A thermoset hand knob turns the pressure screw of a press, and I need the metal core that joins the two. One per press, 1,500 a year.

Heights are from the core's lower face. The screw's plain shank is 17.8 mm across, enters from below and reaches 32 mm up. It has a 5 mm cross hole at 9 mm. The knob is moulded round the core from 17 mm upwards, and has room for it up to 50 mm.

At the end of its travel the core's lower face lands on a bronze nut and stops the screw. The nut's thread is open out to 28.5 mm diameter, and its solid face runs from there to 41 mm. An operator who turns hard, with 8 Nm, presses the faces together with about 1.8 kN. The knob must neither slip nor pull off.

The lower end is a stop, so it has to land on solid bronze and not on the thread's edge. A 32 mm foot overlaps the nut's face in a full ring of 166 mm², and 1.8 kN gives 11 MPa there.

The foot also suits the cross hole: a 5 x 32 mm spring pin goes right through it and the shank, 9 mm up. At 8 Nm the pin passes about 450 N at each side of the shank. At the stop it alone also keeps the nut from pushing the core up off the shank: 1.8 kN, or 900 N a side at right angles to the first load. Together that is about 1 kN a side, and a 5 mm heavy-duty spring pin bears over 8 kN there.

Above 17 mm the core steps down to 26 mm, which leaves more room for the moulding. This part is knurled against slipping. A groove 4 mm wide and 1 mm deep fills with moulding material and keeps the knob from pulling off. The 18 mm bore is blind and 33 mm deep, so the shank never touches its end and no resin gets in from above. It is turned from 11SMnPb30 bar, cross-drilled and zinc plated.

The model, in OpenSCAD:

```openscad
// Knob bush.

$fn = 96;

shank_d = 18;
shank_l = 32;
bush_d = 26;
bush_l = 44;
bush_bare = 17;
bush_groove = 30;
cross_pin_h = 9;
bush_foot_d = 32;  // lands on the nut's solid face, outside its thread

eps = 0.01;

// A body of revolution about Z, from corners [r, z].
module turned(corners) {
    rotate_extrude() polygon(corners);
}

module bush_outside() {
    r = bush_d / 2;
    foot = bush_foot_d / 2;
    z = bush_groove;
    turned([
        [0, 0], [foot, 0], [foot, bush_bare], [r, bush_bare],
        [r, z], [r - 1, z], [r - 1, z + 4], [r, z + 4],
        [r, bush_l - 1], [r - 1, bush_l], [0, bush_l]
    ]);
}

module bore() {
    turned([
        [0, -eps], [shank_d / 2, -eps], [shank_d / 2, shank_l + 1],
        [0, shank_l + 1 + 0.3 * shank_d]
    ]);
}

module cross_pin() {
    translate([0, 0, cross_pin_h])
        rotate([90, 0, 0])
            cylinder(d = 5, h = 2 * bush_foot_d, center = true);
}

module bush() {
    difference() {
        bush_outside();
        bore();
        cross_pin();
    }
}

bush();
```
